A bait boat's shaft line passes from its propeller tunnel into the hull. I need the seat that holds it at the right height and angle while it is fixed, and that lets us seal the tube where it comes through.

Datum: the shaft's axis at the dry face of the tunnel's end wall, which is square to the shaft. Here the axis is 5.9 mm above the flat bottom, and it rises 9° forward. Inside, the corner between wall and bottom has a 1.2 mm radius. Along the axis from there:
- an 8 mm brass tube, from the wall forward;
- the drive housing's nose, 12 mm across, from 38.2 to 58.2 mm;
- the housing's body, 25 mm across, with flats to port and starboard that leave it 15 mm wide, from 58.2 mm on; its after face must find a stop.

Propeller thrust is 25 N, ahead or astern. Cables and their tie begin 31 mm to starboard. The hull is thin ABS, and the hole drilled in it for the tube is 8.5 mm across. Make it for 300 boats a year.

The tube's hole in a thin formed wall can't seal or carry load by itself. So the bed forms a small open-topped well against the tunnel's end wall, 13 mm wide and 10 mm long, to be filled with resin once the shaft lies true. Its sides rise 7 mm above the axis, so the resin covers the tube. The well's forward wall has an 8.5 mm hole for it.

Further forward, an open saddle 16 mm long takes the housing's nose with 0.2 mm of play for adhesive. The nose slides in from ahead, as the tube goes aft through its closed holes. The half-round seat has about 300 mm², so 25 N of thrust is under 0.1 MPa. The saddle's front face is the stop for the housing's body and fixes its place along the shaft. The rib's step behind the nose is cut back to 37.7 mm, which leaves 0.5 mm to the nose's after end at 38.2 mm. With no gap there, a print slightly short between step and front face would stop the housing at the step instead.

A 4 mm rib joins well and saddle below the tube, and a foot 26 mm wide and 2 mm thick bonds to the bottom. ABS suits the hull's material, and printing makes the 9° slope as easily as a square one. It is printed solid, on its foot.

The part in CadQuery (millimetres):

```python
"""Motor bed. Its well butts against the tunnel's end wall. The housing's nose lies in its open saddle, and the housing stops on its forward face.
Drawn in the boat's frame: x to starboard, y forward, z up. The brief's datum lies at (0, 162.9, 34.7).
Places along the shaft count from the propeller's middle, 71.8 aft of that datum."""

import cadquery as cq
import math

BOND_LINE = 0.1
HULL_WALL = 1.8
KEEL_Z = 27
BILGE_Z = KEEL_Z + HULL_WALL
SHAFT_RISE, PROP_Y, PROP_Z, TUNNEL_WALL = 9, 92, 23.5, 70
TUBE_D = 8
TUBE_HOLE = 8.5
NOSE_AT = 110
NOSE_D = 12
BODY_AT = 130
BED_HALF = 13
BED_THICK = 2
BED_WALL = 2
BED_PLAY = 0.2
NOSE_GAP = 0.5  # between the rib's step and the nose's after end, so that only the front face stops the housing
POT_AT, POT_LENGTH, POT_HALF, POT_TOP, POT_HEEL = TUNNEL_WALL + HULL_WALL, 10, 6.5, 7, 1.5  # the well of resin round the tube


def slope(angle):
    return math.tan(math.radians(angle))


def on_shaft(along, up=0.0):
    """The side view of a point beside the shaft line."""
    spot = SHAFT_LINE.toWorldCoords((0, -up, along))
    return spot.y, spot.z


SHAFT_LINE = cq.Plane(
    origin=(0, PROP_Y, PROP_Z),
    xDir=(1, 0, 0),
    normal=(0, math.cos(math.radians(SHAFT_RISE)), math.sin(math.radians(SHAFT_RISE))),
)  # z runs forward, y points down
HOLE_REACH = 4


def bed_block(aft, front, up, half):
    """A block that stands on the bilge, between two places along the shaft and up to a height above it, half its width to each side."""
    def foot(along):
        y, z = on_shaft(along)
        return y + (z - BILGE_Z) * slope(SHAFT_RISE), BILGE_Z

    return (
        cq.Workplane("YZ")
        .polyline([foot(aft), foot(front), on_shaft(front, up), on_shaft(aft, up)])
        .close()
        .extrude(half, both=True)
    )


def shaft_cylinder(along, d, reach):
    """A cylinder on the shaft line that reaches equally far aft and forward of a place."""
    return cq.Workplane(SHAFT_LINE).workplane(offset=along).circle(d / 2).extrude(reach, both=True)


pot_front = POT_AT + POT_LENGTH
aft, front = on_shaft(pot_front)[0], on_shaft(BODY_AT)[0]

pot = (
    bed_block(POT_AT + BOND_LINE, pot_front + BED_WALL, POT_TOP, POT_HALF + BED_WALL)
    .edges("|X").edges("<Z").edges("<Y")
    .fillet(POT_HEEL)
)
saddle = bed_block(NOSE_AT + 4, BODY_AT, 0, NOSE_D / 2 + BED_PLAY + BED_WALL)
rib = bed_block(pot_front, NOSE_AT + 5, -TUBE_D / 2 - 0.5, BED_WALL)

result = (
    cq.Workplane("XY", origin=(0, (aft + front) / 2, BILGE_Z))
    .box(2 * BED_HALF, front - aft, BED_THICK, centered=(True, True, False))
    .edges("|Z")
    .fillet(3)
    .union(pot)
    .union(saddle)
    .union(rib)
    .cut(bed_block(TUNNEL_WALL, pot_front, POT_TOP + 1, POT_HALF))
    .cut(shaft_cylinder(BODY_AT, NOSE_D + 2 * BED_PLAY, BODY_AT - NOSE_AT + NOSE_GAP))
    .cut(shaft_cylinder(pot_front, TUBE_HOLE, HOLE_REACH))
)
```
